Please design the piston of a rear caliper, 38 mm across, with a wear adjuster inside. All distances run back from the face that pushes the pad.

The bore's seal covers 14 to 18.2 mm when the pads are new and 34 to 38.2 mm when they are worn out. A dust boot with a 2.5 mm bead grips close behind the face.

Inside sits a nut with a 25° cone (from the axis), 22 mm across at 17.9 mm. Its 8.9 mm nose ends at 6.5 mm and carries an O-ring for a 9 mm pocket, which must stay at air pressure. Behind the nut come a 28 mm bearing, a wave spring and a 29.6 mm washer that ends at 33 mm, held by a 30 x 1.2 mm circlip. All of it goes in from the back.

Loads are 120 bar, and 14 kN through the cone. Garages turn the piston back with a two-pin tool, pins 22 mm apart. We make 400,000 a year.

A deep cup at 400,000 a year suits cold extrusion, here in C10C. The grooves are turned and the holes drilled afterwards; the outside is ground and hard chromed against wear and rust.

The length is 45 mm, so at full wear 4.3 mm of full diameter still stand behind the seal. The rear edge tapers over 2.5 mm to lead into the seal.

The cavity is 30 mm across, which passes the washer and leaves a 4 mm skirt. At the circlip groove 3.3 mm remain: 12 MPa × 15.7 / 3.3 = 57 MPa.

The cone seat runs from 17.4 to 22.6 mm across, a little beyond the nut's cone at both ends. The pocket goes on to 5 mm from the face, clear of the nose. A 2 mm hole vents it sideways at 6.2 mm, between boot and seal, where the air is clean. Two 5 mm holes in the face take the tool.

The model, in OpenSCAD:

```openscad
// Piston.

$fn = 96;
eps = 0.01;

PISTON_D = 38;
PISTON_L = 45;
PISTON_BORE = 30;
BOOT_GROOVE_D = 35;
BOOT_GROOVE = 2;
BOOT_GROOVE_W = 2.5;
FACE_RECESS_D = 28;
FACE_RECESS = 1.5;
NOSE_D = 9;
NOSE_FLOOR = 5;
CONE_TOP = 13;
CONE_SMALL = 17.4;
CONE_LARGE = 22.6;
CONE = 1 / tan(25);  // holds three times the torque that the thread gives back
CONE_BASE = CONE_TOP + (CONE_LARGE - CONE_SMALL) / 2 * CONE;
VENT_D = 2;
VENT_AT = 6.2;
WIND_D = 5;
WIND_R = 11;
WIND_DEPTH = 4;
NUT_HEAD = 20.5;
BEARING_H = 9;
WAVES = 3;  // nested, 120 N together
WAVE_T = 0.3;
WAVE_H = 1.4;
WAVE_STACK = WAVE_H + (WAVES - 1) * WAVE_T;
WASHER_T = 1.5;
RETAINER = NUT_HEAD + BEARING_H + WAVE_STACK + WASHER_T;
RETAINER_GROOVE_D = 31.4;  // DIN 472 30 x 1.2
RETAINER_T = 1.2;
RETAINER_W = 1.3;

module make_ring(outer, inner, height) {
    linear_extrude(height)
        difference() {
            circle(d = outer);
            circle(d = inner);
        }
}

module piston_profile() {
    r = PISTON_D / 2;
    bore = PISTON_BORE / 2;
    polygon([
        [0, -FACE_RECESS],
        [FACE_RECESS_D / 2, -FACE_RECESS],
        [FACE_RECESS_D / 2 + 0.5, 0],
        [r - 0.5, 0],
        [r, -0.5],
        [r, 2.5 - PISTON_L],
        [r - 0.8, -PISTON_L],
        [bore, -PISTON_L],
        [bore, -CONE_BASE],
        [CONE_LARGE / 2, -CONE_BASE],
        [CONE_SMALL / 2, -CONE_TOP],
        [NOSE_D / 2 + 0.4, -CONE_TOP],
        [NOSE_D / 2, 0.8 - CONE_TOP],
        [NOSE_D / 2, -NOSE_FLOOR],
        [0, -NOSE_FLOOR],
    ]);
}

module boot_groove() {
    translate([0, 0, -BOOT_GROOVE - BOOT_GROOVE_W])
        make_ring(PISTON_D + 1, BOOT_GROOVE_D, BOOT_GROOVE_W);
}

module retainer_groove() {
    translate([0, 0, -RETAINER - RETAINER_T])
        cylinder(d = RETAINER_GROOVE_D, h = RETAINER_W);
}

// for the wind-back tool
module wind_holes() {
    for (x = [-WIND_R, WIND_R])
        translate([x, 0, -WIND_DEPTH])
            cylinder(d = WIND_D, h = WIND_DEPTH);
}

// vents the nut's pocket
module vent() {
    translate([0, -PISTON_D / 2 - eps, -VENT_AT])
        rotate([-90, 0, 0])
            cylinder(d = VENT_D, h = PISTON_D / 2 - 2 + eps);
}

module piston() {
    difference() {
        rotate_extrude() piston_profile();
        boot_groove();
        retainer_groove();
        wind_holes();
        vent();
    }
}

piston();
```
